Rear end plate of a fixed gantry, along which a carriage travels. Datum: front face, midway between the shafts; y to the right seen from the unit's front, z up.
- Walls at y = ±110.5, left one at -110.5. The plate is lowered between them, bears on the left and gets a 1 mm shim at the right. M4 wall screws: 5 mm behind the face, z = -4 and 69. Ledges at z = -12.
- Two 10 mm shafts, M5 threads in their ends, y = ±85, z = 0. Worst load each: 120 N upward and 9 N m; they must be held as if built in.
- Axis y = 50, z = 50: motor behind (22 pilot, M3 on a 31 square), 42 mm square bearing housing in front, its corners turned to 54 mm diameter; thrust 110 N.
- M3 screws from behind: y = -95 and -85, z = 48; y = ±20, z = -4; y = 46 and 64, z = 16.
- Cables up to 7 mm together pass at y = -80, z = 62 and y = 88, z = 48.
- 150 a year.

The shafts decide the thickness. Each sits 5 mm deep in a 10 mm seat, and an M5 screw from behind pulls it against the floor, through the 5 mm that remain. To keep a 9 N m moment from tipping the shaft off that floor, the screw must pull with about 9 / 0.0046 = 2 kN, which an M5 gives. So the plate is 10 mm 6061-T6, milled, with both seats bored as a pair, then anodised.

It is 220 mm wide, leaving room for the shim, and 89 high. Bevels of 3 mm at its lower corners lead it between the walls. M4 threads, 11.5 mm deep, enter its edges at mid-thickness.

For the drive, one 22 mm hole centres the motor. In front, a pocket 42.2 mm square and 2 deep keeps the bearing housing from turning, and four 3.4 mm holes let long screws clamp motor, plate and housing together.

Other M3 screws pass through plain holes. The two 10 mm cable holes are chamfered on both faces.

CAD program (CadQuery, mm):

```python
"""Bulkhead. x = 0 is its rear face; the brief's datum, the front face, lies at x = 10."""

import cadquery as cq

SHEET = 2
FOIL = 1
HALF = 112.5
INNER = HALF - SHEET
ARM_UNDER = 238
PLATE_SCREW_Z = (248, 321)
SEAT_Z = ARM_UNDER + SHEET
CLEAR = {3: 3.4, 4: 4.5, 5: 5.5}
PITCH = {3: 0.5, 4: 0.7, 5: 0.8, 6: 1}
LEAD_IN = 0.4
LIP_SCREW_Y = 20
LIP_SCREW_Z = 248
SHAFT_D = 10
SHAFT_Y = 85
SHAFT_Z = 252
SHAFT_SEAT = 5
SHAFT_SCREW = 5
BULKHEAD_T = 10
PLATE_ABOVE = 77
PLATE_BELOW = SHAFT_Z - SEAT_Z
PLATE_LEAD_IN = 3
SHIM_T = FOIL
PLATE_EDGES = (-INNER, INNER - SHIM_T)
LEAD_Y = 50
LEAD_RISE = 50
CABLE_HOLE, CABLE_HOLES = 10, [(-80, 62), (88, 48)]
FRAME = 42
MOTOR_HOLES = 31
PILOT_D = 22
LANTERN_SUNK = 2
MOTOR_PATTERN = [(i * MOTOR_HOLES / 2, j * MOTOR_HOLES / 2) for i in (-1, 1) for j in (-1, 1)]
SWITCH_SHELF_Z = 279
SWITCH_SHELF_Y = (38, 98)
SWITCH_SHELF_SCREWS = [(8, -11), (26, -11)]
TRAY_Z = 288
TRAY_SCREW_Y = (-95, -85)
TRAY_SCREW_UP = 12
SIDES = (-1, 1)


def tapped(part, side, places, d, depth):
    """Blind tapped holes, drilled three pitches deeper."""
    return (
        part.faces(side)
        .workplane(origin=(BULKHEAD_T / 2, 0, 0))
        .pushPoints(places)
        .cboreHole(d - PITCH[d], d, depth, depth + 3 * PITCH[d])
    )


PLATE_OUTLINE = [(PLATE_EDGES[0] + PLATE_LEAD_IN, -PLATE_BELOW), (PLATE_EDGES[1] - PLATE_LEAD_IN, -PLATE_BELOW), (PLATE_EDGES[1], PLATE_LEAD_IN - PLATE_BELOW),
                 (PLATE_EDGES[1], PLATE_ABOVE), (PLATE_EDGES[0], PLATE_ABOVE), (PLATE_EDGES[0], PLATE_LEAD_IN - PLATE_BELOW)]
TRAY_HOLES = [(y, TRAY_Z + TRAY_SCREW_UP - SHAFT_Z) for y in TRAY_SCREW_Y]
BULKHEAD_HOLES = (TRAY_HOLES + [(s * LIP_SCREW_Y, LIP_SCREW_Z - SHAFT_Z) for s in SIDES]
                  + [(SWITCH_SHELF_Y[0] + y, SWITCH_SHELF_Z + z - SHAFT_Z) for y, z in SWITCH_SHELF_SCREWS])

# A shim narrower than the housing, with a lead-in at its lower corners.
part = cq.Workplane("YZ").polyline(PLATE_OUTLINE).close().extrude(BULKHEAD_T)
for side in ("<Y", ">Y"):
    part = tapped(part, side, [(0, z - SHAFT_Z) for z in PLATE_SCREW_Z], 4, 11.5)

# Motor recess, and the holes through the plate
recess = cq.Sketch().rect(FRAME + 0.2, FRAME + 0.2).vertices().fillet(4)
part = (
    part.faces(">X")
    .workplane(origin=(0, 0, 0))
    .pushPoints([(LEAD_Y, LEAD_RISE)])
    .placeSketch(recess)
    .cutBlind(-LANTERN_SUNK)
    .faces(">X")
    .workplane(origin=(0, 0, 0))
    .pushPoints([(LEAD_Y, LEAD_RISE)])
    .hole(PILOT_D)
    .pushPoints(BULKHEAD_HOLES + [(LEAD_Y + y, LEAD_RISE + z) for y, z in MOTOR_PATTERN])
    .hole(CLEAR[3])
    .pushPoints([(s * SHAFT_Y, 0) for s in SIDES])
    .cboreHole(CLEAR[SHAFT_SCREW], SHAFT_D, SHAFT_SEAT)
    .pushPoints(CABLE_HOLES)
    .hole(CABLE_HOLE)
)

# Chamfered mouths of the pilot, shaft and cable holes; the screw holes and recess corners are smaller
result = (
    part.faces("<X or >X")
    .edges("%CIRCLE")
    .filter(lambda e: e.radius() > 4.5)
    .chamfer(LEAD_IN)
)
```
